- Side and back walls of the raised box at a robot's tail. The back is its control panel.
- Datum: the centre of the back's outer face, at the foot. Left is positive, seen from behind.
- Foot: stands on side panels 420 mm apart outside; M4 screws at ±199 mm, 70 and 170 mm forward.
- Lid: underside 122.1 mm up. M4 screws at ±199 mm, 23, 122 and 213 mm forward, and 11 mm forward at 0, ±86 and ±172 mm.
- The sides run 230 mm forward.
- On the back, 59.3 mm up: stop button (22.3 mm hole) at 108, main switch (22.3) at 55, buttons (16.2) at 150 and 182, air sensor at 0 with M3 screws 80 mm apart vertically, 80 mm fan at −155 with M4 screws on a 71.5 mm square.
- The stop button may be struck with 100 N.
- 20 a year.

One strip of 1.2 mm DC01, folded to a U, gives all three walls without a seam at the corners. It is laser cut with every panel hole in the same run, then folded and painted.

The top edges turn in 21 mm. That stiffens the walls and holds 11 clinch nuts, so the lid comes off from above. Short flanges at the foot of the sides take the four M4 screws. They lie under the top flanges, so 9 mm holes above them let screw and driver through.

The fan blows through nine slots, 5 mm high with 3 mm webs, cut to a 74 mm circle: about 26 cm² open. Eight slots serve the air sensor.

The back's lower edge has no flange. Its stiffness under a blow on the stop button is to be tested.

The model, in CadQuery:

```python
"""Rear housing, in the robot's coordinates: x points left, y to the rear, z up. The brief's datum lies at (0, 285, 820.7)."""

import math
import cadquery as cq

UP = (0, 0, 1)
DOWN = (0, 0, -1)
FRONT = (0, -1, 0)
SIDES = (1, -1)
CLEAR = {2.5: 2.9, 3: 3.4, 4: 4.5, 5: 5.5, 6: 6.6, 8: 9}  # clearance holes, ISO 273
CLINCH_HOLE = {4: 5.4, 6: 8.7}
EDGE_BREAK = 0.3  # on both sides of the cut edges that a hand meets
HALF = 210
TAIL = 285
SKIN, FLANGE, SCREW_IN = 1.2, 21, 11  # panel sheet; its flanges, and their screws from the skin
SCREW_X = HALF - SCREW_IN
DECK_Z = 820
STEP_Z = 944
DECK_T = 2
TOP_Z = DECK_Z - DECK_T  # upper face of the top plate
SHIM_T = 1.5
STEP_FOOT = TOP_Z + SHIM_T + SKIN
STEP_Y = 55
PANEL_Z, RELEASE_X, RESET_X, STOP_X, SWITCH_X, FAN_X, FAN_PITCH = 880, 182, 150, 108, 55, -155, 71.5  # switch panel


def grid(dx, dy, x=0, y=0):
    return [(x + i * dx / 2, y + j * dy / 2) for i in SIDES for j in SIDES]


STEP_SCREWS = [(s * SCREW_X, y) for s in SIDES for y in (115, 215)]
LID_SIDE_SCREWS = [(s * SCREW_X, y) for s in SIDES for y in (72, 163, 262)]
LID_REAR_SCREWS = [(86 * k, TAIL - SCREW_IN) for k in range(-2, 3)]
AIR_HOLES = [(0, s * 40) for s in SIDES]
AIR_SCREWS = [(u, PANEL_Z + v) for u, v in AIR_HOLES]  # x and z


def block(x0, x1, y0, y1, z0, z1):
    middle = ((x0 + x1) / 2, (y0 + y1) / 2, (z0 + z1) / 2)
    return cq.Workplane("XY", origin=middle).box(abs(x1 - x0), abs(y1 - y0), abs(z1 - z0))


def holes(sheet, d, places):
    """Cutters for round holes through the sheet that lies on the workplane."""
    return sheet.pushPoints(places).circle(d / 2).extrude(SKIN)


def flange(panel, a, b, inward, up):
    """Adds a square flange with its two reliefs on the sheet's edge from a to b. up points into the wall."""
    a, b, inward, up = cq.Vector(*a), cq.Vector(*b), cq.Vector(*inward), cq.Vector(*up)
    length, root, bend = (b - a).Length, 2 * SKIN + 1, 2 * SKIN
    section = cq.Plane((a + b) * 0.5, inward, inward.cross(up))
    relief = (
        cq.Workplane(section)
        .polyline([(-1, -1), (SKIN + 1, -1), (SKIN + 1, root), (-1, root)])
        .close()
        .extrude(length / 2 + SKIN, both=True)
    )
    leaf = (
        cq.Workplane(section)
        .moveTo(0, root)
        .lineTo(0, bend)
        .tangentArcPoint((bend, 0), relative=False)
        .lineTo(FLANGE, 0)
        .lineTo(FLANGE, SKIN)
        .lineTo(bend, SKIN)
        .tangentArcPoint((SKIN, bend), relative=False)
        .lineTo(SKIN, root)
        .close()
        .extrude(length / 2, both=True)
    )
    return panel.cut(relief).union(leaf)


def break_edges(panel):
    """Chamfers the outline and slots of a thin panel on both sides; its holes for screws, nuts and units stay as cut."""
    body = panel.val()

    def narrow(face):
        return 2 * face.Area() / sum(edge.Length() for edge in face.Edges()) < SKIN

    def square(edge):
        return not edge.IsClosed() and len({narrow(face) for face in edge.ancestors(body, "Face").Faces()}) == 2

    return panel.edges().filter(square).chamfer(EDGE_BREAK)


def side_flange(panel, side, y0, y1, z, up):
    return flange(panel, (side * HALF, y0, z), (side * HALF, y1, z), (-side, 0, 0), up)


low, high = STEP_FOOT, STEP_Z - SKIN
inside = block(SKIN - HALF, HALF - SKIN, STEP_Y - 5, TAIL - SKIN, low - 1, high + 1).edges("|Z and >Y").fillet(SKIN)
housing = block(-HALF, HALF, STEP_Y, TAIL, low, high).edges("|Z and >Y").fillet(2 * SKIN).cut(inside)

for s in SIDES:
    housing = side_flange(housing, s, STEP_Y + 5, TAIL - 8, high, DOWN)
    housing = side_flange(housing, s, STEP_Y + 35, TAIL - 45, low, UP)
    housing = housing.cut(block(s * (HALF - 4), s * HALF, TAIL - 7, TAIL, high - 2 * SKIN - 1, high))  # corner relief
housing = flange(housing, (-185, TAIL, high), (185, TAIL, high), FRONT, DOWN)

top = cq.Workplane("XY", origin=(0, 0, high - SKIN))
foot = cq.Workplane("XY", origin=(0, 0, low))
rear = cq.Workplane("XZ", origin=(0, TAIL, 0))  # x and z, looks to the front

housing = (
    housing.cut(holes(top, CLINCH_HOLE[4], LID_SIDE_SCREWS + LID_REAR_SCREWS))
    .cut(holes(foot, CLEAR[4], STEP_SCREWS))
    .cut(holes(top, 9, STEP_SCREWS))  # for the driver
    .cut(holes(rear, 22.3, [(STOP_X, PANEL_Z), (SWITCH_X, PANEL_Z)]))  # IEC 60947-5-1 panel holes
    .cut(holes(rear, 16.2, [(RESET_X, PANEL_Z), (RELEASE_X, PANEL_Z)]))
    .cut(holes(rear, CLEAR[3], AIR_SCREWS))
    .cut(holes(rear, CLEAR[4], grid(FAN_PITCH, FAN_PITCH, FAN_X, PANEL_Z)))
)

for k in range(-4, 5):  # fan grille
    width = round(2 * math.sqrt(37**2 - (8 * k) ** 2))
    housing = housing.cut(rear.pushPoints([(FAN_X, PANEL_Z + 8 * k)]).slot2D(width, 5).extrude(SKIN))
# room air from the fan leaves through the air sensor
housing = housing.cut(rear.pushPoints([(0, PANEL_Z + 8 * k - 28) for k in range(8)]).slot2D(36, 4).extrude(SKIN))

result = break_edges(housing)
```
